- Carries a drone's satellite mast out in front of the body.
- Datum: the first of two M3 threads in the body's flat underside; y is negative outwards. The second thread is at (0, -22), and the body ends at y = -44. A 2 mm cover on the same underside has a corner at (0, 8.5).
- The mast's axis is at (0, -76). Its foot, a bar of 36 by 12 mm, lies on top and takes M3 screws at (8.4, -85.3) and (-8.4, -66.7).
- A 2.4 mm lead comes down out of the body at (-16, -32) and passes upwards at (6, -64). Its plug, 8 by 2.6 mm, is already fitted.
- Load: a hand knocks the receiver with 30 N in any direction, 122 mm above the top face.
- Outdoors, -20 to 50 °C.
- 1,000 a year.

All the fixings lie in one plane, so a flat plate will do: 5052-H32 sheet, cut by laser without a bend, then tumbled and anodised.

It is 101 mm long, 28 mm wide and 4 mm thick. The lead's plug wouldn't pass a hole of the lead's size, so I cut a 4.5 mm notch that is open to the side, and the lead is laid in. That notch and the nearby foot screw leave the narrowest section, about 15.8 mm wide. A knock of 30 N, 124 mm above the plate's middle, bends it with 3.7 N m. Its section modulus is 15.8 × 4² / 6 = 42 mm³, so the stress is 89 MPa, against a yield of about 190.

The M3 holes are 3.4 mm wide. One spare hole lies beside the foot, and the corners are rounded by 2 mm for the hands that carry the aircraft.

The model, in CadQuery:

```python
"""Mast tongue. X and Y count from the body's centre, so the datum, the first M3 thread, is at (0, -110). z = 0 is the plate's underside; its top, at z = 4, lies against the body."""

import math
import cadquery as cq

M3_CLEAR = 3.4
TONGUE_SCREWS = [(0, -110), (0, -132)]
TONGUE_W, TONGUE_Y, TONGUE_T, TONGUE_SPARE = 28, (-102, -203), 4, (-8, -196)  # a spare hole lies beside the foot
MAST_Y = -186
MAST_TURN = -48
FOOT_SCREW = 12.5
MAST_LEAD, MAST_NOTCH = (6, -174), 4.5  # open to the side, so that the lead is laid in with its plug on


def polar(radius, angle):
    return radius * math.cos(math.radians(angle)), radius * math.sin(math.radians(angle))


MAST_SCREWS = [(x, MAST_Y + y) for x, y in (polar(s * FOOT_SCREW, MAST_TURN) for s in (-1, 1))]

result = (
    cq.Workplane("XY")
    .moveTo(0, sum(TONGUE_Y) / 2)
    .rect(TONGUE_W, TONGUE_Y[0] - TONGUE_Y[1])
    .extrude(TONGUE_T)
    .edges("|Z")
    .fillet(2)
    .pushPoints([*TONGUE_SCREWS, *MAST_SCREWS, TONGUE_SPARE])
    .circle(M3_CLEAR / 2)
    .cutBlind(TONGUE_T)
    .pushPoints([(TONGUE_W / 2, MAST_LEAD[1])])
    .slot2D(TONGUE_W - 2 * MAST_LEAD[0] + MAST_NOTCH, MAST_NOTCH)
    .cutBlind(TONGUE_T)
)
```
